Between two prints, this part spreads solvent ink back over the mesh of a ribbon screen printer, across five ribbons that span 144 mm and lie 5 mm off the middle of its holder. The holder has, on the side away from the squeegee, a flat back 8 mm from its tilt axis, which begins under a 2 mm step 48 mm below the axis, ends at 66 mm, and has M5 threads at 58 mm, 36 mm to either side of the middle; lowered and tilted by the usual 18°, the axis stands 104.8 mm above the mesh, with 8 mm of height adjustment either way, and the squeegee hangs on a parallel axis 44 mm away, on the side to which the tilted holder's foot swings. The edge only skims the mesh and pushes ink, it is washed with solvent, and 60 are needed a year.

Skimming a mesh takes little force, so a single folded sheet is enough: 1.52 mm stainless steel 304, which stands solvent and washing. Laser and press brake make 60 a year without a tool of their own.

The blade is 176 mm long. With the ribbons 5 mm off centre it still overlaps the outer ones by 16 − 5 = 11 mm or more. Its straight upper edge stands against the holder's step, which sets it parallel to the tilt axis, and two 5.5 mm holes, 72 mm apart, take the M5 screws.

The tilt swings the foot toward the squeegee. The lowest 15 mm are therefore bent back by 15°, which moves the edge 15 × sin 15° = 3.9 mm away from it. At 18° of tilt this lip stands only 3° off upright. The rounded edge then lies 104.4 mm below the axis, 0.4 mm short of the mesh, and the height adjustment does the rest.

A square edge with two sharp corners could cut the mesh, and the hand that washes the blade. Both long edges of the lip's end are therefore rounded to 0.5 mm, round the corners and on up the blade's sides, and its two corners to 3 mm. The laser cuts the corners, the edges are ground on the flat blank, and all other edges are deburred. That still leaves 11 − 3 = 8 mm of straight edge beyond the outer ribbon.

The model, in CadQuery:

```python
"""Flood blade, as on the untilted holder: z = 0 is the height of the tilt axis, and x = 0 the face away from the holder, 9.52 mm from that axis."""

from math import cos, radians, sin, tan
import cadquery as cq


def polar(r, angle, u=0, v=0):
    return (u + r * cos(radians(angle)), v + r * sin(radians(angle)))


SHEET = 1.52
CLEAR = {3: 3.4, 4: 4.5, 5: 5.5, 6: 6.6, 8: 9, 10: 11, 16: 17.5}
HOLDER_STEP = -48
HOLDER_SCREWS = [(y, -58) for y in range(-72, 73, 36)]
FLOOD_L = 176
FLOOD_KNEE = -91
FLOOD_LIP = 15
FLOOD_BEND = -15
FLOOD_CORNER_R = 3
FLOOD_EDGE_R = 0.5

# The bend has an inside radius of SHEET
bend = (-SHEET, FLOOD_KNEE + SHEET * tan(radians(-FLOOD_BEND / 2)))
tip = polar(FLOOD_LIP, FLOOD_BEND - 90, 0, FLOOD_KNEE)

blade = (
    cq.Workplane("XZ")
    .moveTo(0, HOLDER_STEP)
    .lineTo(0, bend[1])
    .threePointArc(polar(SHEET, FLOOD_BEND / 2, *bend), polar(SHEET, FLOOD_BEND, *bend))
    .lineTo(*tip)
    .lineTo(*polar(SHEET, FLOOD_BEND, *tip))
    .lineTo(*polar(2 * SHEET, FLOOD_BEND, *bend))
    .threePointArc(polar(2 * SHEET, FLOOD_BEND / 2, *bend), (SHEET, bend[1]))
    .lineTo(SHEET, HOLDER_STEP)
    .close()
    .extrude(FLOOD_L / 2, both=True)
)

screws = (
    cq.Workplane("YZ")
    .pushPoints(HOLDER_SCREWS[1::2])
    .circle(CLEAR[5] / 2)
    .extrude(SHEET)
)

# The lip's corners are rounded first, so that the rounding of its long edges runs on round them and up the sides; all other edges are deburred
result = (
    blade.cut(screws)
    .faces("<Z").edges("#Y").fillet(FLOOD_CORNER_R)
    .faces("<Z").edges("|Y").fillet(FLOOD_EDGE_R)
)
```
